This is the floor of a 58 kg benchtop spin coater. Positions are in mm from its centre, seen from above, with y to the rear.
- Feet: M8 studs at (±291,±268).
- Cabinet, 620×620: M5 from below at x ±293, y 0, ±200; and y ±293, x 0, ±200.
- Drive frame of 12 mm bars: M6 from below at y −109, 79, x ±70, ±230; and x ±274, y ±135, ±250.
- Hinge column: M8 from below at (207.1,222.2), (225.8,201.4).
- Servo bracket: M5 from below at (−232,−240), (−232,−190).
- Circuit board: M3 from below at x 111, 259, y −244, −156.
- Earth studs, 5 mm: (−246,246), (−115,−265).
- Electrics, M4 from above: (−260,−145), (−150,−145), (−208,262), (−132,262), (−22,−215), (72,−215), (−227,175), (−65,175).
- Cable ties, M4 from above: (−170,231), (10,258), (150,258), (−135,−170), (−90,−229), (−95,−140), (−10,−140).
- Cooling air leaves beside the servo drive through at least 3,000 mm².
- Sixty a year.

Everything in the machine stands on this plate, and most of its screws come from below. A flat laser-cut blank of 304 does that without folds or welds, and it resists spilt solvent. The small holes and threads are drilled in a jig.

At 604 × 604 mm it stays 8 mm inside the cabinet's outline.

The thickness is 4 mm. On average a foot carries 58 × 9.81 / 4 = 142 N, 11 mm outside the frame's bar. Over a strip 30 mm wide that gives 142 × 11 / (30 × 4² / 6), or about 20 MPa, and 22 MPa if the machine weighs 65 kg. The same 4 mm gives an M4 thread more than five turns, so the electrics need no nuts underneath. An M8 foot stud gets only three turns and should have a lock nut.

Fourteen slots of 50 × 5 mm let the air out, about 3,400 mm² in all. They lie outside the drive frame's bars, so they don't weaken the plate where the frame is screwed on.

CAD program (FreeCAD, mm):

```python
"""Base plate."""

import FreeCAD as App
import Part
from FreeCAD import Vector

FOOT_X, FOOT_Y = 291, 268
BASE, BASE_T = 604, 4  # base plate
BASE_SCREW_OUT, BASE_SCREW_PITCH = 293, 200
AIR_SLOT_X, AIR_SLOT_Y, AIR_SLOT_L, AIR_SLOT_W, AIR_SLOT_PITCH, AIR_SLOTS = -55, -205, 50, 5, 10, 14  # that air leaves through the base, beside the servo drive
CX, CY = -10, -15  # axis of bowl, spindle and lid
PLATE_W = 200
PLATE_L = 560
FRAME_T = 12
WEB_SCREW_XS = (-230, -70, 70, 230)
SILL_SCREW_YS = (-250, -135, 135, 250)
HINGE_TURN = 42
BLOCK_W = 100
LUG_OUT = 33
HINGE_V = BLOCK_W / 2 - LUG_OUT  # the hinge column's middle stands so far to one side of the line from the bowl's axis
COLUMN_U = 305
COLUMN_T = 30
BRACKET_SCREW_OUT = 28
DRIVE_X = -260
DRIVE_Y = -215
RESISTOR_X, RESISTOR_Y, RESISTOR_HOLES = -205, -145, 110
SUPPLY_X, SUPPLY_Y, SUPPLY_HOLES = 25, -215, 94
BOARD_X = 185
BOARD_Y = -200
BOARD_L = 160
BOARD_W = 100
BOARD_EDGE = 6
RAIL_X = -146
RAIL_Y = 175
RAIL_L = 242
RAIL_SCREW_IN = 40
FILTER_X, FILTER_Y, FILTER_HOLES = -170, 262, 76
EARTH_X = -246
EARTH_Y = 246
DRIVE_STUD_X = -115
DRIVE_STUD_Y = -265
FLOOR_TIES = {"filter": (-170, 231), "fan 1": (10, 258), "fan 2": (150, 258), "resistor 1": (-135, -170), "resistor 2": (-90, -229),  # on the base
              "mains 1": (-95, -140), "mains 2": (-10, -140)}
CLEAR = {3: 3.4, 4: 4.5, 5: 5.5, 6: 6.6, 8: 9, 10: 11}
Z = Vector(0, 0, 1)


def on_hinge(u, v):
    return Vector(CX, CY, 0) + App.Rotation(Z, HINGE_TURN).multVec(Vector(u, HINGE_V + v, 0))


def corners(x, y, across, along):
    return [Vector(x + i * across / 2, y + j * along / 2, 0) for i in (-1, 1) for j in (-1, 1)]


FEET = corners(0, 0, 2 * FOOT_X, 2 * FOOT_Y)
BASE_ROW = (-BASE_SCREW_PITCH, 0, BASE_SCREW_PITCH)
SIDE_SCREWS = [Vector(side * BASE_SCREW_OUT, y, 0) for side in (-1, 1) for y in BASE_ROW]
FRONT_SCREWS, BACK_SCREWS = [[Vector(x, side * BASE_SCREW_OUT, 0) for x in BASE_ROW] for side in (-1, 1)]
BASE_SCREWS = SIDE_SCREWS + FRONT_SCREWS + BACK_SCREWS
WEB_SEATS = [Vector(x, CY + side * (PLATE_W - FRAME_T) / 2, 0) for side in (-1, 1) for x in WEB_SCREW_XS]
FRAME_SCREWS = WEB_SEATS + [Vector(side * (PLATE_L - FRAME_T) / 2, y, 0) for side in (-1, 1) for y in SILL_SCREW_YS]
COLUMN_SCREWS = [on_hinge(COLUMN_U + COLUMN_T / 2, v) for v in (-14, 14)]
DRIVE_FOOT_SCREWS = [Vector(DRIVE_X + BRACKET_SCREW_OUT, DRIVE_Y + side * 25, 0) for side in (-1, 1)]  # from below, since the drive covers them
UNIT_SCREWS = [Vector(x + side * pitch / 2, y, 0)
               for x, y, pitch in ((RESISTOR_X, RESISTOR_Y, RESISTOR_HOLES), (FILTER_X, FILTER_Y, FILTER_HOLES), (SUPPLY_X, SUPPLY_Y, SUPPLY_HOLES))
               for side in (-1, 1)]
STANDOFF_SCREWS = corners(BOARD_X, BOARD_Y, BOARD_L - 2 * BOARD_EDGE, BOARD_W - 2 * BOARD_EDGE)
RAIL_SCREWS = [Vector(RAIL_X + side * (RAIL_L / 2 - RAIL_SCREW_IN), RAIL_Y, 0) for side in (-1, 1)]
EARTH_AT, DRIVE_STUD = Vector(EARTH_X, EARTH_Y, 0), Vector(DRIVE_STUD_X, DRIVE_STUD_Y, 0)
FLOOR_MOUNTS = [Vector(x, y, 0) for x, y in FLOOR_TIES.values()]
BASE_THREADS = ((8, FEET), (4, UNIT_SCREWS + RAIL_SCREWS + FLOOR_MOUNTS))


def air_slot(x, y):
    """The body of one air slot, centred on x, y."""
    r = AIR_SLOT_W / 2
    h = AIR_SLOT_L / 2 - r
    a, b = Vector(x - h, y - r, 0), Vector(x + h, y - r, 0)
    c, d = Vector(x + h, y + r, 0), Vector(x - h, y + r, 0)
    wire = Part.Wire([
        Part.LineSegment(a, b).toShape(),
        Part.Arc(b, Vector(x + h + r, y, 0), c).toShape(),
        Part.LineSegment(c, d).toShape(),
        Part.Arc(d, Vector(x - h - r, y, 0), a).toShape(),
    ])
    return Part.Face(wire).extrude(Vector(0, 0, BASE_T))


def holes(places, d):
    """Through holes."""
    return [Part.makeCylinder(d / 2, BASE_T, place) for place in places]


plate = Part.makeBox(BASE, BASE, BASE_T, Vector(-BASE / 2, -BASE / 2, 0))
plate = plate.makeFillet(6, [e for e in plate.Edges if abs(e.Length - BASE_T) < 1e-6])

cuts = [air_slot(AIR_SLOT_X, AIR_SLOT_Y + (i - (AIR_SLOTS - 1) / 2) * AIR_SLOT_PITCH) for i in range(AIR_SLOTS)]
cuts += holes(BASE_SCREWS + DRIVE_FOOT_SCREWS, CLEAR[5])
cuts += holes(FRAME_SCREWS, CLEAR[6])
cuts += holes(COLUMN_SCREWS, CLEAR[8])
cuts += holes(STANDOFF_SCREWS, CLEAR[3])
cuts += holes([EARTH_AT, DRIVE_STUD], 5)
for thread, places in BASE_THREADS:
    cuts += holes(places, thread)  # tapped through

result = plate.cut(cuts)
Part.show(result)
```
